Mounting plate for about 20 kg of switchgear, upright in a cabinet; 150 a year. Positions are (y from the middle; height over the floor).

- It stands on steel slabs at 255, with M6 threads at y = ±420, 20 behind its front face. The frame above, at 875, is welded and varies by some millimetres.
- Top brackets: M6 at (±415; 838).
- Everything else takes M4.
- Rails: (-350, -200, -40, 160; 735), (-125, 15; 480).
- Devices: (260; 653, 832), (340; 653, 852), (100; 363, 547), (-405, -155; 353, 547), (175, 405; 343, 547).
- Front duct, 80 wide: (-300, 0, 300; 600). Rear ducts: (-400; 675, 775), (-90; 370, 750).
- Cables pass to the back inside the front duct, near y = -390, -150 and 140.
- Earth stud M5 at (-380; 820).
- Posts stand 920 apart.

The plate must carry weight, take threads and earth its devices. Galvanised sheet does all three without paint: bare zinc is conductive, so rails and housings touch metal.

I use 4 mm. That gives the M4 screws a thread one diameter long, tapped straight into the sheet, so no nuts are needed behind it.

A foot of 34 is folded backward, and the plate rests on it. The foot has two slots of 14 × 9 for the M6 screws. The plate is 610 high, so it ends 10 mm under the frame, and the scatter of the weldment cannot jam it. At 880 wide it clears the posts by 20 on each side.

Three windows of 70 × 54 lie at height 600, behind the front duct, with corners of 12 so that an edge strip can follow them. The laser cuts the outline and windows in one pass; one bend completes the form.

CAD program (CadQuery, mm):

```python
"""Electrical plate."""

import cadquery as cq

DECK_Z = 890
FRAME_FOOT = 140
FLOOR = 15
TOP_FRAME = 10
DECK = 5
FLOOR_TOP = FRAME_FOOT + FLOOR
TOP_FRAME_Z = DECK_Z - DECK - TOP_FRAME
WEIGHT = (630, 240, 100)
WEIGHT_TOP = FLOOR_TOP + WEIGHT[2]
EARTH_STUD = 5
PANEL_X, PANEL_WIDTH, PANEL, PANEL_FLANGE, PANEL_SCREWS = 268, 880, 4, 34, (248, 420)
PANEL_TOP = TOP_FRAME_Z - 10
PANEL_SLOT = (14, 9)
PANEL_BRACKET_Y = 415
PANEL_BRACKET_SCREWS = (27, 37)
LANE_FOOT, LANE_Z, LANE_TOP = 540, 600, 660  # a duct runs between two rows of devices
PANEL_WINDOWS = {"rear": -390, "middle": -150, "front": 140}
PANEL_WINDOW = (70, 54, 12)
DIN_RAILS = {1: ("Upper DIN rail", -120, 735, 620, (-230, -80, 80, 280)), -1: ("Lower DIN rail", -55, 480, 160, (-70, 70))}  # by row: y, z, long, screws
SCREWED = {  # y, wide, high, deep, row
    "Lift resistor": (260, 50, 165, 45, 1), "Braking resistor": (340, 80, 185, 45, 1),
    "Arm supply": (-280, 280, 180, 65, -1), "Lift drive": (100, 60, 170, 115, -1), "Vision computer": (290, 260, 190, 80, -1)}
DUCTS = {  # wide, deep, long, screws
    "Panel duct": (80, 80, PANEL_WIDTH, (-300, 0, 300)), "Riser duct": (60, 40, 150, (-50, 50)), "Upright duct": (40, 40, 460, (-190, 190))}
RISER_Y = -400
BACK_DUCT_Y = -90
UPRIGHT_DUCT_Z = 560
PANEL_EARTH = (-380, 820)


def corners(x, y, centre=(0, 0)):
    return [(centre[0] + a * x, centre[1] + b * y) for a in (-1, 1) for b in (-1, 1)]


def device_ears(name):
    y, wide, high, _, row = SCREWED[name]
    z = LANE_TOP + high / 2 if row > 0 else LANE_FOOT - high / 2
    if wide > 150:
        return corners(wide / 2 - 15, high / 2 + 7, (y, z))
    return [(y, z - high / 2 - 7), (y, z + high / 2 + 7)]


def duct_seats():
    return [*[(y, LANE_Z) for y in DUCTS["Panel duct"][3]],
            *[(y, z + along) for name, y, z in (("Riser duct", RISER_Y, 725), ("Upright duct", BACK_DUCT_Y, UPRIGHT_DUCT_Z))
              for along in DUCTS[name][3]]]


ears = [ear for name in SCREWED for ear in device_ears(name)]
rails = [(y + along, z) for _, y, z, _, screws in DIN_RAILS.values() for along in screws]
brackets = [(end * PANEL_BRACKET_Y, TOP_FRAME_Z - PANEL_BRACKET_SCREWS[1]) for end in (-1, 1)]

# Sheet that is bent along a path
plate = (
    cq.Workplane("XZ")
    .moveTo(PANEL_X - PANEL_FLANGE, WEIGHT_TOP)
    .lineTo(PANEL_X - 2 * PANEL, WEIGHT_TOP)
    .tangentArcPoint((PANEL_X, WEIGHT_TOP + 2 * PANEL), relative=False)
    .lineTo(PANEL_X, PANEL_TOP)
    .lineTo(PANEL_X - PANEL, PANEL_TOP)
    .lineTo(PANEL_X - PANEL, WEIGHT_TOP + 2 * PANEL)
    .tangentArcPoint((PANEL_X - 2 * PANEL, WEIGHT_TOP + PANEL), relative=False)
    .lineTo(PANEL_X - PANEL_FLANGE, WEIGHT_TOP + PANEL)
    .close()
    .extrude(PANEL_WIDTH / 2, both=True)
)

# On the electrical plate: x along the cabinet, y up, z out of the plate
on_panel = cq.Workplane("YZ", origin=(PANEL_X, 0, 0))

window_width, window_height, window_radius = PANEL_WINDOW
windows = (
    on_panel.pushPoints([(y, LANE_Z) for y in PANEL_WINDOWS.values()])
    .rect(window_width, window_height)
    .extrude(-PANEL)
    .edges("|X")
    .fillet(window_radius)
)

x, y = PANEL_SCREWS
slots = (
    cq.Workplane("XY", origin=(0, 0, WEIGHT_TOP))
    .pushPoints([(x, -y), (x, y)])
    .slot2D(*PANEL_SLOT, 90)
    .extrude(PANEL)
)

result = (
    plate.cut(windows)
    .cut(slots)
    .copyWorkplane(cq.Workplane("YZ", origin=(PANEL_X, 0, 0)))
    .pushPoints([PANEL_EARTH])
    .hole(EARTH_STUD)
    .pushPoints(ears + rails + duct_seats())
    .hole(4)
    .pushPoints(brackets)
    .hole(6)
)
```
